On a feed line sits a metal sleeve, 11.0 mm across and 51 mm long, which the user cuts through with a lever cutter. We need something to show where the cut belongs: one marker towards each end, with the middle left bare.

The cutter's jaws are 14 mm wide and must land on bare metal. Its throat opens to 12 mm and has to slip over the marked parts as well. The markers see a damp incubator at 37 °C, wiping with 70% ethanol, and gamma irradiation before delivery. They carry no load. Two go on each sleeve, so 40,000 a year.

Two markers and a 14 mm bare band share 51 mm, so each marker may be up to 18.5 mm long. I take 17.5 mm, which leaves 2 mm to spare for placing them.

A self-adhesive PET film, die cut, is enough, as there is no load, and PET stands ethanol and the radiation dose. It is 0.1 mm thick, so the sleeve measures 11.2 mm over it and still enters the 12 mm throat.

The film wraps round 354° of the sleeve. The 6° left open is a gap of about 0.6 mm, so the ends don't overlap if the film is wrapped a little off. An overlap would make a step where a wiping cloth could lift the edge.

The part in CadQuery (millimetres):

```python
"""Label."""

import cadquery as cq

COLLAR_D = 11
LABEL_L = 17.5
LABEL_T = 0.1
LABEL_GAP = 6

label = (
    cq.Workplane("XZ")
    .moveTo(COLLAR_D / 2, 0)
    .rect(LABEL_T, LABEL_L, centered=False)
    .revolve(360 - LABEL_GAP, (0, 0, 0), (0, 1, 0))
)

result = label
```
